- Job: keep dust and light rain out of a drone's electronics, between the top of its hub and a removable cover.
- Datum: hub centre, on its flat top face.
- Hub outline: corners at (142, 24), (118, 42), (95.4, 81.2), (91.8, 111), (50.2, 135) and (36, 142) mm, mirrored about both axes and rounded to 8 mm.
- The hub's flat rim is 8 mm wide inside that outline.
- The cover's edge is 1.75 mm thick and follows the outline to within a millimetre or two. Posts hold it 4 mm above the hub.
- Six posts inside the rim reach out to 131.5 mm from the centre.
- The cover comes off for service and must seal again.
- 50 a year.

The cover stops 4 mm above the hub, so the seal has to be thicker than that and soft. I cut it from 6 mm closed-cell foam. It is squeezed by 2 mm, a third of its height, and its closed cells don't soak up rain.

The ring is 10 mm wide. It covers the 8 mm rim and reaches 2 mm past the hub's outline, so a formed cover that sits a little off still lands on foam on both sides of its edge. Its inner edge stays 2.5 mm clear of the posts.

It is cut by laser in one piece. A ring made of strips would use less sheet, but each joint would be a place for water to enter. At 50 a year a cutting die isn't worth buying. The foam is bonded to the hub, so it stays put when the cover is lifted.

The model, in FreeCAD:

```python
"""Canopy gasket."""

import math

import FreeCAD as App
import Part
from FreeCAD import Vector

HUB_QUARTER = ((142, 24), (118, 42), (95.4, 81.2), (91.8, 111), (50.2, 135), (36, 142))
HUB_CORNER = 8
HUB_RIM = 8
GASKET_T = 6
GASKET_OVER = 2


def hub_corners():
    half = [*[(x, -y) for x, y in reversed(HUB_QUARTER)], *HUB_QUARTER]
    return [Vector(side * x, side * y, 0) for side in (1, -1) for x, y in half]


def hub_outline(inset=0.0):
    radius = max(HUB_CORNER - inset, 2)
    corners = hub_corners()
    arcs = []
    for i, point in enumerate(corners):
        u = (point - corners[i - 1]).normalize()
        v = (corners[(i + 1) % len(corners)] - point).normalize()

        # Move both sides in by the inset and meet them in a sharp corner
        n1 = Vector(u.y, -u.x, 0)
        n2 = Vector(v.y, -v.x, 0)
        corner = point - (n1 + n2) * (inset / (1 + n1.dot(n2)))

        # Round the corner
        half_turn = u.getAngle(v) / 2
        reach = radius * math.tan(half_turn)
        depth = radius * (1 / math.cos(half_turn) - 1)
        middle = corner + (v - u).normalize() * depth
        arcs.append((corner - u * reach, middle, corner + v * reach))

    edges = []
    for i, (start, middle, end) in enumerate(arcs):
        edges.append(Part.Arc(start, middle, end).toShape())
        edges.append(Part.LineSegment(end, arcs[(i + 1) % len(arcs)][0]).toShape())
    return Part.Face(Part.Wire(edges))


gasket = hub_outline(inset=-GASKET_OVER).extrude(Vector(0, 0, GASKET_T))
gasket = gasket.cut(hub_outline(inset=HUB_RIM).extrude(Vector(0, 0, GASKET_T)))

result = gasket
Part.show(result)
```
